A robot's battery, 4 kg, drops in through its deck. We want a lid over that hole which keeps water jets out and the battery down when the robot falls off a step.

Work from the hole's centre. The hole is 296 mm wide and 76 mm long. M3 threads stand ready at 0, ±60 and ±120 mm across by ±43 mm along, and at ±176 by ±33 mm. A soft seal goes under the lid's rim, and a foam block stuck to its underside presses on the battery.

Handle feet stand 49 mm ahead of the centre, and screw heads 52 mm behind it. The hull ends 195 mm to either side. The lid is outside, in sight, and gets kicked and scratched. Make it light; the robot is carried. We need 40 a year.

A flat plate is enough, as seal and foam block do the rest. It measures 368 x 96 mm, which leaves 1 mm to the handle feet and 4 mm to the screw heads, and covers the hole's edge by 10 mm at front and back.

The sheet is 2 mm of 5052-H32, about 0.19 kg. If the robot falls off a 180 mm step onto its back and stops within 10 mm, the battery pushes on the lid at 18 g, with about 710 N. The foam block spreads that over 180 x 50 mm. Between the screw rows, 86 mm apart, the plate then bends to about 90 MPa, and 5052-H32 yields at 160 MPa or more. The six screws beside the block take most of the push, about 120 N each, and an M3 screw holds over 1 kN. All fourteen also press the seal at every 60 mm along the sides, so that the thin plate needs no ribs or folded rim.

Holes of 3.4 mm give the screws 0.4 mm of play, to meet threads in different parts below. The ten threads at front and back are open to the hull, so the screws are set in sealant, or water would run in along them.

It is laser-cut and stays flat, with no bending. The corners have a radius of 6 mm. The upper edge is broken by 0.3 mm, so that paint holds there and hands aren't cut.

The part in CadQuery (millimetres):

```python
"""Hatch."""

import cadquery as cq

CLEAR = {2: 2.4, 3: 3.4, 4: 4.5, 5: 5.5, 6: 6.6, 8: 9}
EDGE_BREAK = 0.3  # cut edges of the outside are broken before coating: tumbled, or on long pieces chamfered on the mill or brushed
SCREW_X = 176
HATCH = (368, 96)
HATCH_ENDS = [(x, y) for x in (-SCREW_X, SCREW_X) for y in (-33, 33)]
HATCH_NUTS = [(x, y) for x in range(-120, 121, 60) for y in (-43, 43)]
HATCH_SCREWS = HATCH_ENDS + HATCH_NUTS

result = (
    cq.Workplane("XY")
    .box(*HATCH, 2, centered=(True, True, False))
    .edges("|Z")
    .fillet(6)
    .faces(">Z")
    .edges()
    .chamfer(EDGE_BREAK)
    .faces(">Z")
    .workplane(origin=(0, 0, 0))
    .pushPoints(HATCH_SCREWS)
    .hole(CLEAR[3])
)
```
